Two hoses of 6 mm bore feed each steering cylinder, and this part joins one hose to the fitting on the cylinder: 6,000 a year.

On the cylinder side, take the end of the fitting's arm as datum. Its mouth is 8 mm in diameter to 6.5 mm deep, then a 90 degree seat narrows to a 5 mm bore at 8 mm. A union nut clamps the part; its lip's inner face is 3.5 mm beyond the arm's end, with an 8.5 mm hole in the lip and an 11 mm space under it. The joint may be undone for service. A 6 × 1 O-ring is available.

On the hose side, boatbuilders use either a 4 mm wide ear clip or a crimped ferrule, which needs something to lock on. A rubber dust cap is tied to the part until the hose goes on, by a ring 1.2 mm thick.

Pressure is 50 bar, 75 bar at proof.

I turn this from C360 brass bar in one piece. The nose has a 90 degree cone that the nut presses into the seat, and behind it a 7.8 mm guide with the O-ring in a 6.4 mm groove, squeezed by 20%. A 10.5 mm flange sits under the nut's lip.

The hose end is a 6 mm tube with a 4 mm bore and three barbs of 7.5 mm. Their backs are square, so the hose slides on over the ramps and catches when pulled. Between collar and barbs there is 4.5 mm of plain tube, where a 4 mm clip has room to close behind the last barb.

Oil pushes the hose off with π/4 × 7.5² × 5 = 221 N at 50 bar and 331 N at 75 bar. I can't show that a clip alone holds that. So the 8.3 mm collar has a groove, 7 mm in diameter and 1.5 mm wide, that locks a crimped ferrule for the full rating. Until then the groove keeps the dust cap's ring. A clip alone could let the hose blow off and the steering fail, so the fitting instructions allow only the crimped ferrule until clipped samples have held 75 bar. Until then, a boatbuilder who has only clips can't fit the hose. Two ear clips come with each cylinder, and I ask its designer to leave them out for as long.

CAD program (FreeCAD, mm):

```python
"""Hose tail. z runs along its axis toward the hose, from the centre of the tee, the fitting on the cylinder; the tee's arm ends at z = 22."""

import FreeCAD as App
import Part
from FreeCAD import Vector

EDGE = 0.5
TEE_BORE = 5
SEAT_Y = 14
NUT_LIP = 25.5
CONE_TIP_D, CONE_D, FLANGE_D, FLANGE_Z = 4.6, 6.5, 10.5, 23  # the nut seats the cone with 6 N m
GUIDE_D, GUIDE_Z = 7.8, 17.3  # slides in the tee's mouth
COLLAR_D, COLLAR_END, TUBE_D, TUBE_END = 8.3, 33, 6, 46.5
GROOVE_L = 1.5
UNION_GROOVE_D = 6.4
UNION_GROOVE_Z = 18
TAIL_BORE, BARB_D, BARB_RAMP, BARB_CREST, BARBS = 4, 7.5, 1.7, 0.3, 3  # square-backed, for braided 6 mm hose with a crimped ferrule; no clip alone until samples have held 75 bar
LOCK_D, LOCK_Z = 7, 30  # groove in the tail's collar: it keeps the tether's ring, or locks the ferrule of a crimped hose
CONE_TIP_Z, CONE_Z = (SEAT_Y + (d - TEE_BORE) / 2 for d in (CONE_TIP_D, CONE_D))
BARB_BACKS = [TUBE_END + GROOVE_L - k * (BARB_RAMP + BARB_CREST + GROOVE_L) for k in range(1, BARBS + 1)]
SPIGOT_NOSE = [(CONE_TIP_D, CONE_TIP_Z), (CONE_D, CONE_Z), (CONE_D, GUIDE_Z), (GUIDE_D, GUIDE_Z), (GUIDE_D, FLANGE_Z)]
SPIGOT_COLLAR = [(FLANGE_D, FLANGE_Z), (FLANGE_D, NUT_LIP), (COLLAR_D, NUT_LIP), (COLLAR_D, COLLAR_END - EDGE), (COLLAR_D - 2 * EDGE, COLLAR_END), (TUBE_D, COLLAR_END)]
BARB = [(TUBE_D, 0), (BARB_D, 0), (BARB_D, BARB_CREST), (TUBE_D, BARB_CREST + BARB_RAMP)]
TAIL_END = [(d, back + z) for back in BARB_BACKS[::-1] for d, z in BARB][:-1] + [(TUBE_D - EDGE, TUBE_END)]


def solid_of(outline):
    """A solid of revolution about z, from its (diameter, z) corners, closed to the axis at both ends."""
    corners = [(0, outline[0][1]), *outline, (0, outline[-1][1])]
    points = [Vector(d / 2, 0, z) for d, z in corners]
    face = Part.Face(Part.makePolygon(points + points[:1]))
    return face.revolve(Vector(0, 0, 0), Vector(0, 0, 1), 360)


def ring(inside, outside, z, length):
    base = Vector(0, 0, z)
    return Part.makeCylinder(outside / 2, length, base).cut(Part.makeCylinder(inside / 2, length, base))


tail = (
    solid_of(SPIGOT_NOSE + SPIGOT_COLLAR + TAIL_END)
    .cut(ring(LOCK_D, FLANGE_D, LOCK_Z, GROOVE_L))
    .cut(ring(UNION_GROOVE_D, FLANGE_D, UNION_GROOVE_Z, GROOVE_L))
    .cut(Part.makeCylinder(TAIL_BORE / 2, TUBE_END + 1))
)

result = tail
Part.show(result)
```
